We need a door for the battery bay in a toy's back. Heights are from the floor, depths backward from the body's seam.

Three AA cells of 23 g stand side by side at 14.9 mm pitch, in a bay 45 mm wide from height 19 to 75.6. Their rear surfaces lie at depth 36.25. The door recess is 1.6 mm deep and 49 mm wide from height 17 to 77.8, with a bay 13.4 mm wide above it up to 85.2. The surrounding skin is an arc of 145 mm radius whose rearmost point is at depth 41, height 48.

Below the recess, two pockets 7.4 mm wide, 12 mm either side of centre, run under the wall down to height 14.8, at depths 32.7 to 35.4. A screw boss on the centre line at height 79.9 ends at depth 33.3, in a round pocket 8.6 mm wide, with a 0.5 mm retaining washer on it. The screw is 2.6 x 8.

Children must not open it by hand, and the cells must stay in through a 900 mm drop. Yearly need: 100,000.

One screw is enough if the other end hooks in. Two tongues, 7 mm wide and 1.5 mm thick, reach 2 mm below the door's lower edge and hook under the wall. The door goes in tongues first and swings shut. The screw then sits in a lug on the top edge, clear of the cells.

The screw's head lies in a 5.6 mm well on a 1.6 mm seat. The head is 2.16 mm high, and its upper side stands up to 0.5 mm out of the curved skin, too little to grip. The seat's underside is at depth 33.8, exactly on the retaining washer, which keeps the screw on the door when it is open.

The plate is 1.6 mm of ABS, curved to 145 mm so that it lies flush with the skin. Its inner face curves up to 3.15 mm away from the cells, which would leave them room to rattle. Three cross ribs, 1 mm thick and 41 mm wide, fill that gap to within 0.2 mm, and they stiffen the door across its width. Between the tongues and the screw the plate bends alone, so a 900 mm drop on the back, with the cells in, must show that it holds them. Everything is open to a two-part mould.

The model, in FreeCAD:

```python
"""Battery door."""

import math
import FreeCAD as App
import Part
from FreeCAD import Vector

THIN_WALL = 1.5
DRAFT = 1.0
PLAY = 0.2
CLEAR_D = 3.0
WELL_D = 5.6
WELL_WALL = 1.3
SEAT_T = 1.6
PACK_Y = 41
PACK_Z = 48
PACK_R = 145
CELL_D = 14.3
CELL_Y = 29.1
BAY_HALF_W = 22.5
DOOR_HALF_W, DOOR_BOTTOM, DOOR_TOP, DOOR_T, DOOR_SCREW_Z, DOOR_SEAT = 24.3, 17.2, 77.6, 1.6, 79.9, 33.8
DOOR_LUG_HALF_W, DOOR_LUG_TOP = 6.5, 85  # the lug on the door's top edge, which carries its screw
TONGUE_X, TONGUE_W, TONGUE_L, TONGUE_Y, DOOR_RIB_Z = 12, 7, 2, (33.7, 35.2), (33, 47.5, 62)


def both_sides(corners):
    """The corners of an outline that is symmetric about its second axis, from those of one side."""
    return [*corners, *((-u, v) for u, v in corners[::-1] if u)]


def polygon(points):
    """A closed wire through the points."""
    return Part.makePolygon([*points, points[0]])


def peg(z, start, end, d, draft=0.0):
    """A round boss or core pin along y, d across at start and smaller by the draft angle at end."""
    base, way = Vector(0, start, z), Vector(0, 1, 0)
    if not draft:
        return Part.makeCylinder(d / 2, end - start, base, way)
    return Part.makeCone(d / 2, d / 2 - (end - start) * math.tan(math.radians(draft)), end - start, base, way)


def pack_curve(inset):
    """What lies inside the curved face of the battery pack on the back."""
    return Part.makeCylinder(PACK_R - inset, 120, Vector(-60, PACK_Y - PACK_R, PACK_Z), Vector(1, 0, 0))


def rib(z):
    """A rib across the door, growing thicker towards it by the draft angle."""
    start, end = CELL_Y + CELL_D / 2 + PLAY, 45
    sections = []
    for y in (start, end):
        grow = (y - start) * math.tan(math.radians(DRAFT))
        u, v = BAY_HALF_W - 2 + grow, 0.5 + grow
        sections.append(polygon([Vector(-u, y, z - v), Vector(u, y, z - v), Vector(u, y, z + v), Vector(-u, y, z + v)]))
    return Part.makeLoft(sections, True, True)


DOOR_CORNERS = both_sides([(DOOR_HALF_W, DOOR_BOTTOM), (DOOR_HALF_W, DOOR_TOP), (DOOR_LUG_HALF_W, DOOR_TOP), (DOOR_LUG_HALF_W, DOOR_LUG_TOP)])

door = Part.Face(polygon([Vector(x, 30, z) for x, z in DOOR_CORNERS])).extrude(Vector(0, 15, 0))
door = door.makeFillet(2, [e for e in door.Edges if e.BoundBox.YLength > 1])
door = door.common(pack_curve(0)).cut(pack_curve(DOOR_T))

boss = peg(DOOR_SCREW_Z, DOOR_SEAT, 45, WELL_D + 2 * WELL_WALL, -DRAFT)
door = door.fuse(boss.common(pack_curve(DOOR_T / 2))).removeSplitter()
# The well in which the screw's head lies, and the screw's hole
door = door.cut(peg(DOOR_SCREW_Z, DOOR_SEAT + SEAT_T, 45, WELL_D, -0.6))
door = door.cut(peg(DOOR_SCREW_Z, DOOR_SEAT - 1, 45, CLEAR_D))

# Ribs that keep the cells in their bay
door = door.multiFuse([rib(z).common(pack_curve(DOOR_T / 2)) for z in DOOR_RIB_Z])

# Two tongues that hook behind the wall
y0, y1 = TONGUE_Y
hook = [(y0, DOOR_BOTTOM - TONGUE_L), (y1, DOOR_BOTTOM - TONGUE_L), (y1, DOOR_BOTTOM), (y1 + 2, DOOR_BOTTOM), (y1 + 2, DOOR_BOTTOM + THIN_WALL), (y0, DOOR_BOTTOM + THIN_WALL - 0.1)]
tongue = Part.Face(polygon([Vector(TONGUE_X - TONGUE_W / 2, y, z) for y, z in hook])).extrude(Vector(TONGUE_W, 0, 0))
door = door.multiFuse([tongue, tongue.mirror(Vector(0, 0, 0), Vector(1, 0, 0))])

result = door.removeSplitter()
Part.show(result)
```
